Inside the satellite's base, a hand-pulled safety pin presses a micro switch, and one part must hold the two in line. Heights count from the base plate, depths from the side wall's outer face, sideways from the pin's axis. The 5.1 mm pin enters at height 10.1; its O-ring needs a smooth 5.2 mm bore from depth 5 to 6.6 to grip, and pulling it takes about 3 N. The switch, 5.8 mm wide, lies flat with its middle at height 9.1 and its M2 screw holes at depth 18, 8.55 and 15.05 mm sideways. The plate has countersunk M3 holes at depth 9.7, 0 and 14 mm sideways. A flange inside the wall reaches depth 2.85, and its bend into the plate ends at depth 4.35, with a 1.5 mm inner radius. A circuit board lies at height 14.6. Three craft a year need one each.

The load is a few newtons and the shape is a low block with a ring on one edge, so for three a year I print it in nylon powder. Only the pin's bore is reamed, because the O-ring has to slide in it and printed nylon is rough. The program draws that bore at 4.8 mm, the size to print: at its finished 5.2 mm it would leave the reamer nothing to cut.

The block is 22.7 x 16.5 mm and 6.2 mm high, which puts the switch's middle at 6.2 + 2.9 = 9.1 mm. It starts at depth 4.5, just past the bend. The guide runs from depth 3.3 to 8, so it covers the O-ring and stays 0.45 mm off the flange. Where it overhangs the bend it begins 2 mm above the plate.

Round the bore the guide has a radius of 4.4 mm. The board is close above, so the top is cut flat at height 13.9, which leaves 0.7 mm of air and, once the bore is reamed, 1.2 mm of wall. A countersink leads the pin in. Screws in nylon would strip, so there are holes for two M3 and two M2 brass inserts.

The part in FreeCAD (millimetres):

```python
"""Switch carrier. Stands on the base plate, guides the safety pin and seats its switch.

On the finished part z = 0 is the base plate, y = -50 the side wall's outer face and x = 9 the pin's axis.
SAFETY_X, SAFETY_SWITCH_X and DECK_X are heights too, but counted from the middle of the satellite.
"""

import math

import FreeCAD as App
import Part
from FreeCAD import Vector

SIDE = 100
HALF = SIDE / 2
PLATE = 1.5
PLATE_R = 1.5
SWITCH_WIDE = 5.8
SWITCH_HOLES = 6.5
LEVER_PIVOT = (-5.2, 5.7)
LEVER_REACH = 17
LEVER_THICK = 0.3
LEVER_PRESSED = 2
SWITCH_BACK = LEVER_REACH + LEVER_PIVOT[0]


def lever_height(angle, pin):
    """Height over the switch's screws of the flat end of a pin of that diameter on which the lever bears."""
    a = math.radians(angle)
    return LEVER_PIVOT[1] + (LEVER_REACH + pin / 2) * math.tan(a) + LEVER_THICK / 2 / math.cos(a)


SAFETY_X = -38.4
SAFETY_Y = 9
SAFETY_BORE = 5.2  # as reamed
SAFETY_BORE_PRINTED = 4.8  # leaves the reamer 0.4 to cut
SAFETY_SWITCH_X = -39.4
SAFETY_LONG = 11.5
SAFETY_TIP = 3
GUIDE_FROM, GUIDE_TO, GUIDE_R, GUIDE_FLAT = -46.7, -42, 4.4, 3.8  # its flat stays 0.7 clear of the circuit board above
CARRIER_EDGE, CARRIER_END, CARRIER_SCREWS = -45.5, 27.3, [(9, -40.3), (23, -40.3)]
SAFETY_SWITCH = (SAFETY_Y + SWITCH_BACK, SAFETY_LONG - HALF + lever_height(LEVER_PRESSED, SAFETY_TIP))
DECK_X = PLATE - HALF

axis, (y, z) = SAFETY_X - DECK_X, SAFETY_SWITCH
seat = SAFETY_SWITCH_X - SWITCH_WIDE / 2 - DECK_X

block = Part.makeBox(CARRIER_END - SAFETY_Y + GUIDE_R, z + 3 - CARRIER_EDGE, seat,
                     Vector(SAFETY_Y - GUIDE_R, CARRIER_EDGE, 0))
block = block.makeFillet(1.5, [e for e in block.Edges if e.BoundBox.ZLength > seat / 2])


def guide_point(across, up):
    """Point of the guide's profile, counted from the pin's axis."""
    return Vector(SAFETY_Y + across, GUIDE_TO, axis + up)


foot = PLATE_R + 0.5 - axis
flat = math.sqrt(GUIDE_R**2 - GUIDE_FLAT**2)
mid_x, mid_z = GUIDE_R * math.cos(math.radians(30)), GUIDE_R * math.sin(math.radians(30))
profile = Part.Wire([
    Part.LineSegment(guide_point(-GUIDE_R, foot), guide_point(GUIDE_R, foot)).toShape(),
    Part.LineSegment(guide_point(GUIDE_R, foot), guide_point(GUIDE_R, 0)).toShape(),
    Part.Arc(guide_point(GUIDE_R, 0), guide_point(mid_x, mid_z), guide_point(flat, GUIDE_FLAT)).toShape(),
    Part.LineSegment(guide_point(flat, GUIDE_FLAT), guide_point(-flat, GUIDE_FLAT)).toShape(),
    Part.Arc(guide_point(-flat, GUIDE_FLAT), guide_point(-mid_x, mid_z), guide_point(-GUIDE_R, 0)).toShape(),
    Part.LineSegment(guide_point(-GUIDE_R, 0), guide_point(-GUIDE_R, foot)).toShape(),
])
guide = Part.Face(profile).extrude(Vector(0, GUIDE_FROM - GUIDE_TO, 0))
carrier = block.fuse(guide).removeSplitter()

mouth, inward = Vector(SAFETY_Y, GUIDE_FROM, axis), Vector(0, 1, 0)
sink = SAFETY_BORE / 2 + 0.4
carrier = carrier.cut(Part.makeCylinder(SAFETY_BORE_PRINTED / 2, SIDE / 4, mouth, inward))
carrier = carrier.cut(Part.makeCone(sink, 0, sink, mouth, inward))
for screw in CARRIER_SCREWS:
    carrier = carrier.cut(Part.makeCylinder(4 / 2, 5.2, Vector(*screw, 0)))  # M3 inserts
for way in (-1, 1):
    carrier = carrier.cut(Part.makeCylinder(3 / 2, seat, Vector(y + way * SWITCH_HOLES / 2, z, 0)))  # M2 inserts

result = carrier.removeSplitter()
Part.show(result)
```
